A carriage running on round shafts needs a soft stop whose place can be changed for each mould. This bracket holds the shock absorber.

- It is clamped by hand tool anywhere along a hardened 16 mm shaft. The shaft's axis is the datum.
- The absorber has an M14 × 1.5 body, a 12 mm head and 15 mm stroke, and lies parallel to the shaft.
- It strikes a lug on the carriage that is 24 mm wide, centred over the shaft, and spans 21 to 43 mm above the axis.
- A side wall stands 22 mm from the axis on the outer side. The inner side is free.
- It stops 9.4 kg at 0.3 m/s while a cylinder pushes with 201 N. It must not slip.
- Required: 300 a year.

The stop must absorb 9.4 × 0.3² / 2 = 0.4 J of motion and 201 × 0.015 = 3.0 J of push. Over 15 mm that averages about 230 N.

The bracket is milled from 16 mm thick 6061-T6. The absorber's thread is 33 mm above the shaft, so its 12 mm head lands wholly on the lug. It passes through the full 16 mm, and a locknut can hold it.

A reamed 16 mm bore fits the shaft. A 1.5 mm slit opens it toward the inner side, where an ear carries one M5 screw 20 mm from the axis. With 3 kN in the screw and a friction of 0.15 on both halves, the grip is at least 900 N, well above the 230 N.

On the outer side the bracket reaches only 13 mm, which leaves 9 mm to the wall. The upright is 26 mm wide and ends in a 13 mm radius round the absorber.

The part in CadQuery (millimetres):

```python
"""Damper bracket."""

import cadquery as cq

CLEAR = {3: 3.4, 4: 4.5, 5: 5.5, 6: 6.6, 8: 9, 10: 11, 16: 17}
LEAD_IN = 0.5  # at the mouth of each fit

KICK_SHAFT_D = 16
SLIT = 1.5
CLAMP_T = 16
SMALL_DAMPER_D = 14

BRACKET_W = 26
BRACKET_EAR = -28
BRACKET_Z = (-15, 13)
REAR_DAMPER_Z = 33
BRACKET_PINCH_X = -20

bracket = (
    cq.Workplane("XZ")
    .moveTo(-BRACKET_W / 2, REAR_DAMPER_Z)
    .threePointArc((0, REAR_DAMPER_Z + BRACKET_W / 2), (BRACKET_W / 2, REAR_DAMPER_Z))
    .lineTo(BRACKET_W / 2, BRACKET_Z[0])
    .lineTo(BRACKET_EAR, BRACKET_Z[0])
    .lineTo(BRACKET_EAR, BRACKET_Z[1])
    .lineTo(-BRACKET_W / 2, BRACKET_Z[1])
    .close()
    .extrude(-CLAMP_T)
)
bracket = bracket.edges("|Y and (<X or <Z)").fillet(2.5)
bracket = bracket.edges(
    cq.selectors.NearestToPointSelector((-BRACKET_W / 2, CLAMP_T / 2, BRACKET_Z[1]))
).fillet(4.5)

# kick shaft and rear damper
bracket = (
    bracket.copyWorkplane(cq.Workplane("XZ"))
    .pushPoints([(0, 0)])
    .cskHole(KICK_SHAFT_D, KICK_SHAFT_D + 2 * LEAD_IN, 90)
    .copyWorkplane(cq.Workplane("XZ"))
    .pushPoints([(0, REAR_DAMPER_Z)])
    .hole(SMALL_DAMPER_D)
)

# upright M5 screw across the slit: clearance below, thread above
pinch = cq.Workplane("XY", origin=(BRACKET_PINCH_X, CLAMP_T / 2, 0))
bracket = bracket.cut(pinch.circle(CLEAR[5] / 2).extrude(BRACKET_Z[0]))
bracket = bracket.cut(pinch.circle(5 / 2).extrude(BRACKET_Z[1]))

slit = (
    cq.Workplane("XY")
    .box(-BRACKET_EAR, CLAMP_T, SLIT, centered=(False, False, True))
    .translate((BRACKET_EAR, 0, 0))
)

result = bracket.cut(slit)
```
